Prosthetic fingers need a soft, replaceable gripping skin over their outer segment; a year takes 360 of this size. The hard core inside is 9.2 mm wide near the joint, and reaches from 5.5 mm in front of the joint's axis to 6.3 mm behind. By 48.5 mm along it has narrowed to 7.4 mm, and its back has sloped to 0.3 mm in front. Two screw heads of 3.5 mm stand on its flanks, 17 mm along and 0.4 mm in front. A groove 4.4 mm wide runs up its back from 24.1 mm, above the head of a setting screw that must not wander when its line is slack. The finger may be 17 mm wide and reach 56 mm from the axis, and the skin must leave the joint free to bend. It presses on objects with 7 N, 10 mm from its end. It must come off and go on by hand.

Grip without marking, and removal by hand, both point to silicone, moulded round a core. The inside copies the hard core, which narrows toward the tip, so mould core and finger both draw out through the mouth.

The skin is about 15 mm wide and ends at 53 mm. That leaves some 3 mm of silicone on the flanks and 2.5 mm on the gripping side. Eighteen ribs cross the front at 1.7 mm pitch, each 8.4 mm long and standing 0.35 mm proud.

A 4 mm hole in each flank snaps over a screw head and keys the cover, so it needs no glue. Inside the back, a rib fills the core's groove and keeps the setting screw on its seat. Pulling the cover off lays that screw open.

The mouth lies 11 mm from the joint at mid-depth and is cut at a slant of 16°, which leaves the joint free to bend.

CAD program (CadQuery, mm):

```python
"""Fingertip."""

import math
import cadquery as cq

FIT = 0.2
LONG_TIP = 53
JOINT_R = 7
PHALANX_HALF = 4.6
BARREL_AT = (3.1, 12)
BARREL_TOP = 19.5
ADJUSTER_Z = 22
ADJUSTER_HEAD = 1.6
ADJUSTER_WASHER = (4, 1.7, 0.3)
BONE_BACK = 6.3
CAP_FOOT, CAP_SLANT, CAP_SCREW, CAP_HOLE = 11, 16, (-0.4, 17), 4
CAP_RIB, CAP_RIB_PITCH, CAP_RIB_HALF = 0.55, 1.7, 4.2


def polar(radius, angle):
    """A place (Y, Z) beside a hinge, with the angle counted from Z toward Y."""
    return radius * math.sin(math.radians(angle)), radius * math.cos(math.radians(angle))


def section(z, x0, x1, y0, y1, n, mid):
    """The outline across Z: x0 to x1 wide at y = mid, y0 to y1 deep. n: 2 an ellipse, 4 nearly square."""
    x, half, edges = (x0 + x1) / 2, (x1 - x0) / 2, []
    for deep in (y1 - mid, y0 - mid):
        turns = [k * math.pi / 400 for k in range(401)]
        rise = [abs(math.sin(t)) ** (2 / n) if 0 < k < 400 else 0 for k, t in enumerate(turns)]
        fine = [
            cq.Vector(x + half * math.copysign(abs(math.cos(t)) ** (2 / n), math.cos(t)), mid + deep * r, z)
            for t, r in zip(turns, rise)
        ]
        run = [0]
        for a, b in zip(fine, fine[1:]):
            run.append(run[-1] + (b - a).Length)
        points, i = [fine[0]], 0
        for k in range(1, 16):
            s = run[-1] * k / 16
            while run[i + 1] <= s:
                i += 1
            points.append(fine[i] + (fine[i + 1] - fine[i]) * ((s - run[i]) / (run[i + 1] - run[i])))
        points.append(fine[-1])
        ways = [cq.Vector(0, way * deep, 0).normalized() * (run[-1] / 16) for way in (1, -1)]
        edges.append(cq.Edge.makeSpline(points, tangents=ways, parameters=list(range(17)), scale=False))
    return cq.Wire.assembleEdges(edges)


def domed(row, depth):
    """Rows that close a body over depth, from its end at row inward."""
    z, x0, x1, y0, y1, n, mid = row
    x = (x0 + x1) / 2
    return [
        (
            z + depth * (1 - math.sqrt(1 - f * f)),
            x + (x0 - x) * f,
            x + (x1 - x) * f,
            mid + (y0 - mid) * f,
            mid + (y1 - mid) * f,
            2 + (n - 2) * f,
            mid,
        )
        for f in (0.15, 0.3, 0.45, 0.6, 0.72, 0.83, 0.92, 0.98, 1)
    ]


def sculpted(rows, end, count):
    """A smooth solid along Z through rows (z, x0, x1, y0, y1, n, mid); end is the depth of its domed end."""
    rows = [*rows[:-1], *domed(rows[-1], -end)[::-1]]
    steps = [
        math.hypot(b[0] - a[0], max(abs(v - u) for u, v in zip(a[1:5], b[1:5])))
        for a, b in zip(rows, rows[1:])
    ]
    rates = [[(v - u) / h for u, v in zip(a, b)] for a, b, h in zip(rows, rows[1:], steps)]
    slopes = [
        rates[0],
        *([2 * p * q / (p + q) if p * q > 0 else 0 for p, q in zip(a, b)] for a, b in zip(rates, rates[1:])),
        rates[-1],
    ]
    wires = []
    for i in range(count):
        s, k = i * sum(steps) / (count - 1), 0
        while k < len(steps) - 1 and s > steps[k]:
            s, k = s - steps[k], k + 1
        t, h = s / steps[k], steps[k]
        wires.append(section(*[
            (1 + 2 * t) * (1 - t) ** 2 * a
            + t * (1 - t) ** 2 * h * p
            + t * t * (3 - 2 * t) * b
            + t * t * (t - 1) * h * q
            for a, b, p, q in zip(rows[k], rows[k + 1], slopes[k], slopes[k + 1])
        ]))
    return cq.Workplane(obj=cq.Solid.makeLoft(wires))


def key_way(z0, z1):
    """The groove in the bone's back, for the adjuster and its key."""
    width = ADJUSTER_WASHER[0] + 2 * FIT
    return (
        cq.Workplane("XY", origin=(0, (BARREL_AT[0] + JOINT_R) / 2, z0))
        .slot2D(JOINT_R - BARREL_AT[0] + width, width, 90)
        .extrude(z1 - z0)
    )


def finger_bone(tip):
    """What the fingertip cover slips over. A rib of the cover fills the groove, and keeps the adjuster on its seat when the line is slack."""
    sketches = [
        cq.Sketch()
        .rect(width, back - front)
        .vertices()
        .fillet(1.6)
        .moved(cq.Location(cq.Vector(0, (front + back) / 2, z)))
        for z, width, front, back in (
            (JOINT_R, 2 * PHALANX_HALF, -5.7, BONE_BACK),
            (BARREL_TOP + 0.5, 2 * PHALANX_HALF, -5.5, BONE_BACK),
            (tip - 4.5, 7.4, -5.5, -0.3),
        )
    ]
    return (
        cq.Workplane("XY")
        .placeSketch(*sketches)
        .loft(ruled=True)
        .cut(key_way(ADJUSTER_Z + ADJUSTER_WASHER[2] + ADJUSTER_HEAD + FIT, tip))
    )


CAP_MOUTH = cq.Plane(origin=(0, 0, CAP_FOOT), xDir=(1, 0, 0), normal=(0, *polar(1, CAP_SLANT)))


def fingertip_skin(tip):
    front = -8
    rows = [
        (5, -7.8, 7.8, front, 8.3, 3.4, 0.1),
        (20, -7.6, 7.6, front, 7.6, 3.4, -0.2),
        (tip - 19, -7.3, 7.3, front, 5.4, 3.2, -1.3),
        (tip, -6.8, 6.8, front, 2.2, 3, -2.9),
    ]
    below_mouth = cq.Workplane(CAP_MOUTH).rect(40, 40).extrude(-20)
    ribs = (
        cq.Workplane("YZ")
        .workplane(offset=-CAP_RIB_HALF)
        .pushPoints([
            (front + 0.2, CAP_FOOT + 4.5 + k * CAP_RIB_PITCH)
            for k in range(int((tip - CAP_FOOT - 11) / CAP_RIB_PITCH))
        ])
        .circle(CAP_RIB)
        .extrude(2 * CAP_RIB_HALF)
    )
    return sculpted(rows, end=7.5, count=24).cut(below_mouth).union(ribs)


tip = LONG_TIP

# the screw heads key it on
screw_hole = cq.Workplane("YZ", origin=(-10, 0, 0)).center(*CAP_SCREW).circle(CAP_HOLE / 2).extrude(20)

result = fingertip_skin(tip).cut(finger_bone(tip)).cut(screw_hole)
```
